A robot's upper arm is a tube between two joint housings. The part wanted here joins one tube end to one housing, and 1,000 are needed a year. Heights count from the housing's port face, along the tube.

- Housing: port 120 mm across; bore 92 H7, 6 mm deep, with a 2.1 mm chamfer for a 1.5 mm O-ring; eight M5 threads, 9 mm deep, on a 104 mm circle, 15° either side of each quarter; a 3 mm dowel standing 3 mm proud on that circle at 90°.
- Tube: 90 mm outside, 83 mm inside, end face at 1 mm. Its end is turned to 88.56 mm, and to 88.96 mm for the 3 mm up to its shoulder at 35.3 mm. It has 3 mm radial pin holes at height 6 mm, at 0° and 175°.
- Wires run through the tube's whole bore.
- Peak bending 190 N m.
- The screws must be reachable with the tube in place.
- Indoor use, IP54.

The part is round apart from its holes, so it is turned from thick-walled 6061-T6 tube and then drilled.

A 5 mm spigot centres it in the housing, and its corner closes the O-ring's groove. The tube goes into a bore 34 mm deep. That bore is 89 mm wide, but 88.6 mm over the last 3 mm. With the tube's own step this gives two lands that centre it, and a 0.2 mm gap for epoxy between them. At 190 N m the bond sees about 190,000 / (π × 44.4² × 28) = 1.1 MPa. Two pins back it up, and at 0° and 175° they fit one way only.

The screws stand outside the tube. Their heads sit at 8.5 mm, and 9 mm scallops run from there to the far end, so that a key passes along the tube. Each scallop leaves 3 mm of wall to the bore. From 120 mm at the housing the outside tapers to 94 mm.

The model, in build123d:

```python
"""Collar."""

from collections import namedtuple
from dataclasses import dataclass
from build123d import *

PITCH = {2: 0.4, 3: 0.5, 4: 0.7, 5: 0.8, 6: 1, 8: 1, 20: 1.5}
COUNTERSINK = {3: 6.8}  # for ISO 10642 heads
LEAD = 0.5  # lead-in chamfer
SLIP = 0.02  # a spigot's radius under its bore's
BOND, LAND = 0.2, 3  # the tubes' laps: a step that holds the epoxy, between two lands that centre them
BAND_WIDTH = 10
BAND_WALL = 1.5
RUN_GAP = 0.8  # between a housing and the next link's lip and band
SOCKET_DEPTH = 2
DOWEL_D = 3
DOWEL_LENGTH = 8
DOWEL_SUNK = 5
SLIDE_THICK = 2
SPRING_ROOM = 1.5
RING_HEIGHT = 5.5
ROOF = 6
BOARD_THICK = 1.6
BOARD_GAP = 3
HEAD_DEPTH = 8
GASKET_FITTED = 2.1


@dataclass(eq=False)
class JointSize:
    """One size of joint. Its z runs along the axis toward the cap, x toward the side port, from where the two axes cross."""
    name: str
    r: float  # barrel
    out: float  # to the output end
    port: float  # to the side port's face
    port_r: float
    wall: float
    rim: float  # the slanted rim, on the axis
    relief_r: float  # the arched relief on each flank
    relief_top: float
    relief_depth: float
    top: float  # of the cap
    cap_wall: float
    cap_edge: float
    bead: float  # height of the bead round the cap's rim
    bead_out: float
    rib_pitch: float
    ribs: int
    groove: tuple  # width and depth between the ribs
    panel: tuple  # plain field amid the ribs
    pillar: float  # half the square of the cap screws
    screw: int  # thread of gear and coupling
    count: int  # screws of output flange and coupling
    gear_count: int
    screw_lengths: tuple  # gear, output flange, coupling, brake
    spigot_r: float
    throat_r: float
    throat: float
    dowel_r: float
    gear_r: float
    gear_circle: float
    race_r: float
    race_h: float
    spline_r: float
    spline_circle: float
    spline_h: float
    flex_r: float
    flex_h: float
    pilot_r: float
    cord: float
    plate: float
    bulkhead: float
    stator_r: float
    rotor_r: float
    stack: float
    coil: float
    slots: int
    poles: int
    sleeve_r: float
    boss_r: float
    bearing: tuple  # bore radius, outer radius, width
    spring: tuple  # wave washer: inner radius, outer radius, strip, free height, newtons when fitted
    tube_bearing: tuple
    seat_r: float
    seal: tuple  # shaft radius, outer radius, width
    shaft_bore_r: float
    tube_r: float
    tube_wall: float
    tube_press: float  # its radius over that of its seat in the output flange
    brake_r: float
    brake_h: float
    ring_r: float
    cap_pillar: float
    deck_r: float  # brake plate, bracket and board
    deck_flat: float
    bridge: float  # y of the board's row of transistors
    pad: tuple  # the gap pad under it

    def __post_init__(self):
        self.end = RUN_GAP - self.out
        self.coupling = -self.out - BAND_WIDTH
        self.flange_face = self.coupling - SOCKET_DEPTH
        self.front_bearing = -self.out - 0.5 - self.bearing[2]
        self.race = -self.out + self.spline_h
        self.flex = self.race + 1 + self.race_h
        self.adapter = self.flex + self.flex_h
        self.floor = self.adapter + self.plate
        self.well = self.floor + self.bulkhead
        self.stack_start = self.floor + self.plate + 1 + self.coil
        self.stack_end = self.stack_start + self.stack
        self.sleeve = self.stack_end + self.coil + 4
        self.rear_bearing = self.stack_end + 1
        self.spring_seat = self.rear_bearing + self.bearing[2] + SPRING_ROOM
        self.brake = self.sleeve + self.plate - 1
        self.plate_top = self.brake + 3.5
        self.plate_seat = self.sleeve + 2.3
        self.brake_top = self.brake + self.brake_h
        self.motor_ring = self.brake_top + 1
        self.output_ring = self.motor_ring + RING_HEIGHT + 1
        self.roof = self.output_ring + RING_HEIGHT + 1
        self.roof_top = self.roof + ROOF
        self.head_seat = self.roof + 2.8
        self.board = self.roof_top + BOARD_GAP
        self.pillar_top = self.board + BOARD_THICK + self.cap_pillar
        self.skirt_r = self.sleeve_r - 6.5
        self.tube_foot = self.front_bearing - 1
        self.tube_start = self.tube_foot - 8.5
        self.tube_seat_r = self.tube_bearing[0]
        self.tube_bore_r = self.tube_r - self.tube_wall
        self.bush_r = self.tube_bore_r + 1.5
        self.room_r = self.gear_r + 0.5
        self.rebate_r = self.room_r + 1.5
        self.lip_r = self.port_r - BAND_WALL
        self.slide = GASKET_FITTED - self.out
        self.rebate = self.slide + SLIDE_THICK
        self.neck_r = self.stator_r - 2
        self.brake_circle = self.brake_r - 3
        self.cam_flat = self.seat_r - 0.7
        self.brake_flat = self.bearing[0] - 0.9
        self.nose_r = self.bearing[0] - 0.5
        self.head_y = -self.ring_r - 0.5 - HEAD_DEPTH / 2


LARGE = JointSize(
    "Large", r=62, out=61, port=70, port_r=60, wall=4, rim=45, relief_r=57, relief_top=-26, relief_depth=1,
    top=81, cap_wall=2.5, cap_edge=5, bead=6, bead_out=1.5, rib_pitch=7, ribs=16, groove=(2.4, 0.8), panel=(28, 72), pillar=34,
    screw=4, count=16, gear_count=12, screw_lengths=(35, 25, 10, 20), spigot_r=50, throat_r=43, throat=15.5, dowel_r=46.5,
    gear_r=55, gear_circle=51, race_r=43.5, race_h=21, spline_r=42.5, spline_circle=38.5, spline_h=12, flex_r=32, flex_h=3, pilot_r=45, cord=1.5,
    plate=4, bulkhead=9, stator_r=42.5, rotor_r=27, stack=26, coil=4, slots=18, poles=16, sleeve_r=45.5, boss_r=4.5,
    bearing=(12.5, 18.5, 7), spring=(15.25, 18.25, 0.5, 2.1, 160), tube_bearing=(8.5, 13, 5), seat_r=13.5, seal=(16, 21, 7),
    shaft_bore_r=10.25, tube_r=9.5, tube_wall=2, tube_press=0.02,
    brake_r=34, brake_h=15, ring_r=17, cap_pillar=11, deck_r=53, deck_flat=43, bridge=26.5, pad=(54, 8))
UPPER_TUBE_R, UPPER_TUBE_WALL, UPPER_TUBE_SEAT_R = 45, 3.5, 44.5
COLLAR_LENGTH, COLLAR_FLOOR, COLLAR_SPIGOT_R, COLLAR_SPIGOT = 35, 1, 46, 5
COLLAR_CIRCLE, COLLAR_SEAT, SCALLOP_D, SCALLOP_ANGLE = 52, 8.5, 9, 15
COLLAR_PIN_Z = 6  # leaves 3.5 mm of tube between the pin's hole and the tube's end
COLLAR_PIN_ANGLES = (0, 175)
Holes = namedtuple("Holes", "kind d depth places")  # kind: drill, flat (counterbore), sink (for a countersunk screw), tap or ream; each place's z points out of the metal


def circle_of(r, count, z, start=0, down=False):
    """Places on a bolt circle, facing +z or -z."""
    return [Rot(0, 0, start + 360 * k / count) * Pos(r, 0, z) * Rot(180 * down, 0, 0) for k in range(count)]


def spokes(r, count, z, start=0):
    """Places round a barrel, facing outward."""
    return [Rot(0, 0, start + 360 * k / count) * Pos(r, 0, z) * Rot(0, 90, 0) for k in range(count)]


def pin_places(r, z, angles):
    return [spokes(r, 1, z, angle)[0] for angle in angles]


def clearance(thread):
    return {3: 3.4, 4: 4.5, 5: 5.5}[thread]


def half_section(profile):
    """The face to revolve about z. A corner (r, z, c) has a chamfer c, or a radius -c."""
    with BuildSketch() as section:
        with BuildLine():
            Polyline([p[:2] for p in profile], close=True)
        make_face()
        for r, z, size in (p for p in profile if len(p) == 3):
            corner = section.vertices().sort_by_distance((r, z, 0))[0]
            if size > 0:
                chamfer(corner, size)
            else:
                fillet(corner, -size)
    return Plane.XZ * section.face()


def ring(inner, outer, z0, z1):
    return half_section([(inner, z0), (outer, z0), (outer, z1), (inner, z1)])


def hole_section(kind, d, depth):
    """A tapped or reamed hole is drilled deeper than it is finished, and ends in the drill's point."""
    if kind == "flat":
        return ring(0, d / 2, -depth, 0)
    if kind == "sink":
        r, rim_r = clearance(d) / 2, COUNTERSINK[d] / 2
        return half_section([(0, 1), (rim_r + 1, 1), (r, r - rim_r), (r, -depth), (0, -depth)])
    core, more = {"drill": (d, 0), "ream": (d - 0.2, 1), "tap": (d - PITCH.get(d, 0), 2 * PITCH.get(d, 0))}[kind]
    step = [(core / 2, -depth), (core / 2, -depth - more)] if more else []
    return half_section([(0, 0), (d / 2, 0), (d / 2, -depth), *step, (0, -depth - more - 0.3 * core)])


def cut_holes(table):
    """Cuts a table of Holes out of the part that is being built."""
    for kind, d, depth, places in table:
        tool = Solid.revolve(hole_section(kind, d, depth), 360, Axis.Z)
        add([at * tool for at in places], mode=Mode.SUBTRACT)


def pin_holes(r, z, angles, wall, at=Pos()):
    """Seats of a lap's cross pins."""
    return [Holes("ream", DOWEL_D - 0.02, wall + 0.5, [at * p for p in pin_places(r, z, angles)])]


def lap_bore(r, mouth_z, floor):
    """The outer part of a lap, from its mouth to its land."""
    step = floor + (LAND if mouth_z > floor else -LAND)
    return [(r, mouth_z, LEAD), (r, step), (r - BOND, step), (r - BOND, floor)]


def collar_screw_places(z):
    return circle_of(COLLAR_CIRCLE, 4, z, SCALLOP_ANGLE) + circle_of(COLLAR_CIRCLE, 4, z, -SCALLOP_ANGLE)


COLLAR_PROFILE = [(UPPER_TUBE_R - UPPER_TUBE_WALL, -COLLAR_SPIGOT, LEAD), (COLLAR_SPIGOT_R - SLIP, -COLLAR_SPIGOT, LEAD), (COLLAR_SPIGOT_R - SLIP, 0), (LARGE.port_r, 0, LEAD),
                  (LARGE.port_r, 14, -20), (UPPER_TUBE_R + 2, COLLAR_LENGTH - 2), (UPPER_TUBE_R + 2, COLLAR_LENGTH, LEAD),
                  *lap_bore(UPPER_TUBE_SEAT_R, COLLAR_LENGTH, COLLAR_FLOOR), (UPPER_TUBE_R - UPPER_TUBE_WALL, COLLAR_FLOOR)]
COLLAR_HOLES = [Holes("drill", clearance(5), COLLAR_SEAT + 1, [p * Rot(180, 0, 0) for p in collar_screw_places(0)]),
                Holes("ream", DOWEL_D + 0.1, DOWEL_LENGTH - DOWEL_SUNK + 0.5, circle_of(COLLAR_CIRCLE, 1, 0, 90, down=True)),
                Holes("flat", SCALLOP_D, COLLAR_LENGTH - COLLAR_SEAT, collar_screw_places(COLLAR_LENGTH)),
                *pin_holes(LARGE.port_r, COLLAR_PIN_Z, COLLAR_PIN_ANGLES, LARGE.port_r - UPPER_TUBE_SEAT_R)]

with BuildPart() as part:
    revolve(half_section(COLLAR_PROFILE), Axis.Z)
    cut_holes(COLLAR_HOLES)

result = part.part
```
